This shaft carries the chuck of a hand-indexed rotary axis on a milling machine. Distances run back from the face where the chuck's back plate seats; that plate has a 30 mm bore and four M6 screws on a 44 mm circle. Two taper roller bearings, 40 mm bore and 19 mm wide, sit at 40 to 59 mm and 113 to 132 mm, and a seal with a 48 mm lip runs at about 30 to 37 mm, in a cap that ends 25 mm from the face. Between the bearings, 74 mm from the face, an M8 screw with a brass tip presses on the shaft to lock it.

Behind the rear bearing come a 20 mm spacer and an M40 x 1.5 locknut, 8 mm wide. From 163 mm on, a later motor's hub needs a 36 mm seat, 35 mm long, with a 10 x 8 mm key. A cutter pushes sideways with 720 N, 95 mm in front of the face, amid emulsion; 25 a year.

Bearing seats, seal track and chuck register have to run true to each other, so the shaft is turned from one C45 bar.

The diameters step down from the chuck: a 58 mm flange, 48 mm under the seal, 40 mm through both bearings, and 36 mm for the later hub. Everything behind the flange can therefore be slid on from the far end. The step from 48 to 40 mm is the front bearing's shoulder, and the locknut pulls the bearings together against it. A sharp outer edge on that step would cut the seal's lip as it slides over, so the edge has a smooth 1 mm round, which leaves the bearing a 46 mm shoulder.

The cutter acts about 144 mm from the front bearing's middle: 720 x 0.144 = 104 N m, which gives 16.5 MPa on the 40 mm section. That leaves the size to stiffness and the bearings. A 29.98 mm spigot, 6 mm long, centres the back plate. The flange is 19 mm long, enough for M6 threads 13 mm deep. The keyway is cut now, 5 mm deep, so a motor can be added without stripping the headstock.

CAD program (CadQuery, mm):

```python
"""Rotary shaft. The face where the back plate seats lies at z = -234, and the shaft runs back from it toward -z."""

import cadquery as cq

PITCH = {6: 1}

A_BEARINGS = (-366, -293)
DISC = (-234, -222)

shoulder = A_BEARINGS[1] + 19
shaft = (
    cq.Workplane("XZ")
    .moveTo(0, -432)
    .lineTo(16.5, -432)
    .lineTo(18, -430.5)
    .lineTo(18, -397)
    .lineTo(19, -397)
    .lineTo(20, -396)
    .lineTo(20, -383)
    .lineTo(18.9, -383)
    .lineTo(18.9, -380)
    .lineTo(20, -380)
    .lineTo(20, shoulder)
    .lineTo(23, shoulder)
    .tangentArcPoint((24, shoulder + 1), relative=False)  # the seal's lip slides over this round
    .lineTo(24, -253)
    .lineTo(28, -253)
    .lineTo(29, -252)
    .lineTo(29, DISC[0])
    .lineTo(14.99, DISC[0])
    .lineTo(14.99, DISC[0] + 5.5)
    .lineTo(14.49, DISC[0] + 6)
    .lineTo(0, DISC[0] + 6)
    .close()
    .revolve(360, (0, 0, 0), (0, 1, 0))
)

# key DIN 6885, 10 x 8, for the motor
keyway = cq.Workplane("YZ", origin=(13, 0, -415.5)).slot2D(27, 10, 90).extrude(7)
shaft = shaft.cut(keyway)

# Blind threads, drilled two pitches deeper
shaft = (
    shaft.copyWorkplane(cq.Workplane("XY", origin=(0, 0, DISC[0])))
    .polarArray(22, 45, 360, 4)
    .cboreHole(6 - PITCH[6], 6, 13, depth=13 + 2 * PITCH[6])
)

result = shaft
```
